Patients hold a small wired control to run their knee exerciser, and this is its upper shell. The lower shell meets it at a seam of 150 by 70 mm with 14 mm corners. Take the seam's centre as datum. A circuit board's top lies 2.4 mm below the seam, with 3.2 mm holes at x = ±63, y = ±23, reached from below. On it stands a rubber keypad 7.4 mm high, with keys 3.5 mm higher still: eight of 11 by 9 mm at x = 10.5 and 25.5, y = ±6.25 and ±18.75, and a stop key of 16 by 28 mm at x = 46. A display centred at x = -18 needs a view of 18 by 48 mm under a 1 mm lens. The cord's grommet, with a waist 7 mm across and 2 mm long, sits on the seam at x = -75. The control is wiped daily, and 1,500 are built a year.

With this many openings and 1,500 a year, a moulded ABS shell is the natural choice. A plain two-plate mould makes it, since every opening faces up or lies on the seam.

The keypad sets the ceiling 5 mm above the seam. A 2 mm wall on top makes the shell 7 mm high and leaves the keys 1.5 mm proud. Each key has 0.4 mm of clearance all round, enough to move freely and too little to catch a fingertip. The sides have 2 degrees of draft, and the upper edge is rounded by 4 mm for the hand.

Four bosses reach down past the seam to the board, so they clamp it when screws come up through its holes. Their 2.3 mm pilots suit 2.9 mm tapping screws and end under the top wall, which stays closed for wiping. Half of the grommet's hole is cut in the end wall; the lower shell has the other half, so the cord is simply laid in.

The part in FreeCAD (millimetres):

```python
"""Hand top. Z = 0 is the underside of the whole control, 14 mm below the seam."""

import FreeCAD as App
import Part
from FreeCAD import Vector
from math import radians, tan

SIDES = (1, -1)
GROMMET_D = 7
BOARD_THICK = 1.6
HAND_LENGTH, HAND_WIDE, HAND_CORNER, HAND_SPLIT, HAND_HIGH, HAND_WALL, HAND_EDGE, HAND_DRAFT = 150, 70, 14, 14, 21, 2, 4, 2
HAND_BOARD_Z = 10
HAND_SCREWS = (126, 46)
HAND_BOSS_D = 6.5
HAND_PILOT = 2.3
KEYS_X, KEY_PITCH, KEY_SIZE, STOP_KEY_X, STOP_KEY_SIZE = 18, (15, 12.5), (11, 9), 46, (16, 28)
DISPLAY_X = -18
WINDOW_SIZE = (18, 48)


def grid(size):
    return [(i * size[0] / 2, j * size[1] / 2) for i in SIDES for j in SIDES]


def peg(d, z0, z1, draft, at=(0, 0)):
    """A moulded boss or core pin: d at z0, growing toward z1 by its draft."""
    height = abs(z1 - z0)
    return Part.makeCone(d / 2, d / 2 + height * tan(radians(draft)), height, Vector(*at, z0), Vector(0, 0, z1 - z0))


def rounded_rectangle(length, width, radius, z, at=(0, 0)):
    x, y = length / 2 - radius, width / 2 - radius
    up = Vector(0, 0, 1)
    centres = [Vector(at[0] + i * x, at[1] + j * y, z) for i, j in ((1, 1), (-1, 1), (-1, -1), (1, -1))]
    directions = [Vector(1, 0, 0), Vector(0, 1, 0), Vector(-1, 0, 0), Vector(0, -1, 0)]
    edges = []
    for k in range(4):
        n = (k + 1) % 4
        edges.append(Part.makeCircle(radius, centres[k], up, 90 * k, 90 * (k + 1)))
        edges.append(Part.makeLine(centres[k] + directions[n] * radius, centres[n] + directions[n] * radius))
    return Part.Wire(edges)


KEYS = [(KEYS_X + i * KEY_PITCH[0] / 2, (j - 1.5) * KEY_PITCH[1]) for i in (-1, 1) for j in range(4)]
KEY_ROWS = [(KEYS, KEY_SIZE), ([(STOP_KEY_X, 0)], STOP_KEY_SIZE)]  # the stop key is a bar by itself
HAND_BOARD_TOP, HAND_CEILING = HAND_BOARD_Z + BOARD_THICK, HAND_HIGH - HAND_WALL


def hand_block(inset, to):
    """The hand control's form from its seam to the height to."""
    top_z = to - inset
    length, width, corner = HAND_LENGTH - 2 * inset, HAND_WIDE - 2 * inset, HAND_CORNER - inset
    lean = (top_z - HAND_SPLIT) * tan(radians(HAND_DRAFT))
    block = Part.makeLoft([
        rounded_rectangle(length, width, corner, HAND_SPLIT),
        rounded_rectangle(length - 2 * lean, width - 2 * lean, corner - lean, top_z),
    ], True, True)
    return block.makeFillet(HAND_EDGE - inset, [e for e in block.Edges if e.CenterOfMass.z > top_z - 0.01])


def hand_grommet_hole():
    start = Vector(-HAND_LENGTH / 2 + 1.5 * HAND_WALL, 0, HAND_SPLIT)
    return Part.makeCylinder(GROMMET_D / 2, 2 * HAND_WALL, start, Vector(-1, 0, 0))


def hand_top_skin():
    openings = [rounded_rectangle(size[0] + 0.8, size[1] + 0.8, 3.4, HAND_CEILING, at)
                for places, size in KEY_ROWS for at in places]
    openings.append(rounded_rectangle(*WINDOW_SIZE, 2, HAND_CEILING, (DISPLAY_X, 0)))
    return hand_block(0, HAND_HIGH).cut([Part.Face(w).extrude(Vector(0, 0, HAND_WALL)) for w in openings])


def hand_top_room():
    return hand_block(HAND_WALL, HAND_HIGH).fuse(hand_grommet_hole())


def hand_top_bosses():
    return [peg(HAND_BOSS_D - 0.5, HAND_BOARD_TOP, HAND_CEILING, 1, at).cut(peg(HAND_PILOT, HAND_BOARD_TOP, HAND_CEILING, -0.5, at)) for at in grid(HAND_SCREWS)]


top = hand_top_skin().cut(hand_top_room())
top = top.multiFuse(hand_top_bosses()).removeSplitter()

result = top
Part.show(result)
```
